A foam safety bumper crosses the front of an 80 kg patrol robot. Design what joins it to the robot's nose plate. Heights are from the floor, x from the middle, y forward from the nose plate's face.

- Nose plate: starts at height 160. M5 threads at x ±25, height 182, and x ±55, height 250.
- On it, at x 0 and height 215, is a cable socket with a 22 mm flange, which must stay free for its plug.
- Bumper: flat back at y 49, from 85 to 145 high, with M5 threads 9 mm deep at x ±55, heights 97 and 123.
- Load: 400 N backward at height 115, when the robot runs into something.
- Wet and dirty outdoors; 80 a year.

The bumper hangs lower than the nose plate and 49 mm ahead of it, so the part is a step: a front leg, a shelf and an upright. One strip of 5052, laser-cut and bent twice, does this without a weld. It is tumbled and powder coated.

The load acts 67 mm below the lower row of nose screws, which gives 27 N m. At that row the strip is 140 mm wide less two 5.5 mm holes. At 5 mm thick this makes 27,000 / (129 × 25 / 6) = 50 MPa, about a quarter of the yield strength. The bends have an inside radius of 8 mm.

The front leg is 70 mm high, from 85 to 155, and backs the bumper over nearly its full height. The shelf runs back from its top to the nose plate. The upright lies flat on the nose plate up to 262, past the top screws. A 28 mm hole round the socket leaves 3 mm beside its flange.

The model, in CadQuery:

```python
"""Edge bracket. In the solid, x is the brief's y plus 306, y is the height from the floor, and z is the brief's x."""

import cadquery as cq
from cadquery.selectors import NearestToPointSelector

EDGE_Y = (355, 455)
EDGE_Z = (85, 145)
EDGE_SCREWS = [(x, z) for x in (-55, 55) for z in (97, 123)]
EDGE_BRACKET_W, EDGE_BRACKET_ZS, EDGE_BRACKET_SCREWS = 140, (155, 262), [(side * x, z) for x, z in ((25, 182), (55, 250)) for side in (-1, 1)]  # the upright lies on the nose plate
EDGE_SOCKET_Z = 215
EDGE_SOCKET_ROOM = 28
HEAVY, HEAVY_BEND = 5, 8  # the strip's thickness and inside bend radius
KEEL_Y = -7
KEEL_HALF = 313
KEEL_NOSE_Y = KEEL_Y + KEEL_HALF
CLEARANCE = {3: 3.4, 4: 4.5, 5: 5.5, 6: 6.6, 8: 9}

front, back = EDGE_Y[0], KEEL_NOSE_Y
bottom, (shelf, top) = EDGE_Z[0], EDGE_BRACKET_ZS

# the strip, with sharp bends
bracket = (
    cq.Workplane("XY")
    .polyline([
        (front, bottom),
        (front, shelf),
        (back + HEAVY, shelf),
        (back + HEAVY, top),
        (back, top),
        (back, shelf - HEAVY),
        (front - HEAVY, shelf - HEAVY),
        (front - HEAVY, bottom),
    ])
    .close()
    .extrude(EDGE_BRACKET_W / 2, both=True)
)

# the outsides of the two bends, then their insides
bracket = (
    bracket
    .edges(NearestToPointSelector((front, shelf, 0)) + NearestToPointSelector((back, shelf - HEAVY, 0)))
    .fillet(HEAVY_BEND + HEAVY)
    .edges(NearestToPointSelector((front - HEAVY, shelf - HEAVY, 0)) + NearestToPointSelector((back + HEAVY, shelf, 0)))
    .fillet(HEAVY_BEND)
)

# the screw holes, and the room for the socket
edge_face = cq.Workplane("YZ", origin=(front, 0, 0))
nose_face = cq.Workplane("YZ", origin=(back + HEAVY, 0, 0))
bracket = (
    bracket
    .copyWorkplane(edge_face)
    .pushPoints([(z, x) for x, z in EDGE_SCREWS])
    .hole(CLEARANCE[5], HEAVY + 1)
    .copyWorkplane(nose_face)
    .pushPoints([(z, x) for x, z in EDGE_BRACKET_SCREWS])
    .hole(CLEARANCE[5], HEAVY + 1)
    .copyWorkplane(nose_face)
    .pushPoints([(EDGE_SOCKET_Z, 0)])
    .hole(EDGE_SOCKET_ROOM, HEAVY + 1)
)

result = bracket
```
